A robotic mower looks ahead with a stereo camera in a pod. The gap between the two lenses and the pod's opening needs a neat, glossy front that hides the camera's body.

Measured from the centre of the opening:
- The opening is 92 × 20 mm with R6 corners.
- Behind it is a recess of 96.2 × 24.2 mm, R8.1, open to the rear, from which the piece goes in.
- Two lens barrels, Ø16, at x ±30 and 1 mm above centre. They end 0.5 mm ahead of the recess's front face.
- Nothing may cover the lenses.

It carries no load, but sees sun, rain and wiping. 30,000 a year.

With no load to carry, the surface decides: polycarbonate from a polished tool is glossy as moulded. It has to be a UV-stabilised grade, because plain polycarbonate yellows and dulls in the sun. It also scratches easily, so it should be wiped wet.

The plate is 95.2 × 23.2 × 1.5 mm. It overlaps the 92 × 20 opening by 1.6 mm all round, which gives the glue a ledge and hides the edge. In the recess it has 0.5 mm on each side, so it goes in although both mouldings vary a little.

The holes are Ø16.3, 60 mm apart and 1 mm above the middle. That leaves 0.15 mm round each barrel: a thin, even line, and the barrels pass through, so no plastic lies in front of the glass. But the plate can lie up to 0.5 mm off centre in its recess, and glued there it would block the barrels. So bring them into the holes while the glue is still soft, and let them centre the plate.

A chin 46 mm wide stands 2 mm forward at the lower edge. It stays 0.2 mm inside the opening, so the plate still goes in from behind. A solid chin would make the plate 3.5 mm thick there against 1.5 mm elsewhere, and the gloss would show sink marks. So a groove runs along it from behind, 1 mm wide and 2 mm deep, which leaves 1.5 mm at the front. The groove is 40 mm long at its lower edge, and its ends slant like the chin's: square ends would leave thick lumps at the chin's tips.

CAD program (CadQuery, mm):

```python
"""Pod face. The gloss plate round the lenses, lying flat; the raised chin is part of it."""

import cadquery as cq

DRAFT = 1

LENS_X = 30
LENS_D = 16
FACE_W = 92
FACE_H = 20


def symmetric(*corners):
    """An outline from its right half."""
    return [*corners, *[(-x, y) for x, y in corners[::-1]]]


plate = cq.Sketch().rect(FACE_W + 3.2, FACE_H + 3.2).vertices().fillet(7.6)
face = cq.Workplane("XY").placeSketch(plate).extrude(-1.5, taper=DRAFT)

chin = (
    cq.Workplane("XY")
    .polyline(symmetric((23, -FACE_H / 2 + 0.2), (19, -FACE_H / 2 + 3.2)))
    .close()
    .extrude(2, taper=3)
)

# a groove behind the chin, 1 inside its outline, keeps sink marks off the gloss
groove = (
    cq.Workplane("XY")
    .workplane(offset=-1.5)
    .polyline(symmetric((20, -FACE_H / 2 + 1.2), (18.7, -FACE_H / 2 + 2.2)))
    .close()
    .extrude(2, taper=DRAFT)
)

lenses = (
    cq.Workplane("XY")
    .workplane(offset=-2)
    .pushPoints([(LENS_X, 1), (-LENS_X, 1)])
    .circle((LENS_D + 0.3) / 2)
    .extrude(3)
)

result = face.union(chin).cut(groove).cut(lenses)
```
